Two wheels and a bevel gear share this axle, which turns at 145 rpm in the steering turret of a light floor robot. Measure from the turret's middle. The turret's walls, 11 to 12.5 mm out on both sides, have 3.2 mm bearing holes. The gear, bore 2.94 mm, sits on one side from 3 to 10.85 mm and must not move closer to the middle. Each wheel has a 2.38 mm bore through a 10.6 mm hub, whose inner face must stop at 12.7 mm; its tyre is centred at 18 mm. An upright pinion passes 5 mm above the axle's centreline at the middle. Slipping wheels load the axle with 25 mN m, and a hand on the robot can put 27 N on one wheel. The yearly need is 200,000, for indoor floors that may be damp.

With 27 N on one tyre, the weakest place is the step where the wheel seats. The lever is 18 - 12.7 = 5.3 mm, so a 2.4 mm end sees 143 N mm / 1.36 mm³ = 105 MPa. Low-carbon steel takes that; an acetal axle would not.

The axle is 45 mm long and 3 mm thick between shoulders at ±12.7 mm. Those shoulders stop the wheels 0.2 mm clear of the turret. The ends finish 0.8 mm inside the hubs, so no steel sticks out. A 4.2 mm collar, 1.2 mm wide, stops the gear at 3 mm and stays well below the pinion.

Heading forms the collar and the reduced ends from wire with almost no waste. Knurls under the wheels and gear are added afterwards, and the axle is zinc plated against damp.

CAD program (CadQuery, mm):

```python
"""Drive axle, along z. z = 0 is one end; the turret's middle is at z = 22.5, and the gear sits between the two."""

import cadquery as cq

TURRET_W = 25
SHAFT_D = 3
AXLE_L = 45
END_D, COLLAR_D, AXLE_COLLAR = 2.4, 4.2, 1.2  # each gear and wheel is pressed home on a shoulder or a collar
PLAY = 0.2
LEAD_IN = 0.3
BEVEL_FRONT = 3


def rod_profile(length, shoulders, collar):
    """A rod with a collar, and both ends reduced beyond their shoulders."""
    end, r, wide = END_D / 2, SHAFT_D / 2, COLLAR_D / 2
    return [(0, 0), (end - LEAD_IN, 0), (end, LEAD_IN), (end, shoulders[0]), (r, shoulders[0]), (r, collar[0]), (wide, collar[0]), (wide, collar[1]), (r, collar[1]),
            (r, shoulders[1]), (end, shoulders[1]), (end, length - LEAD_IN), (end - LEAD_IN, length), (0, length)]


def axle_profile():
    middle, hub = AXLE_L / 2, TURRET_W / 2 + PLAY
    return rod_profile(AXLE_L, (middle - hub, middle + hub), (middle - BEVEL_FRONT, middle - BEVEL_FRONT + AXLE_COLLAR))


profile = axle_profile()

result = cq.Workplane("XZ").polyline(profile).close().revolve(360, (0, 0), (0, 1))
```
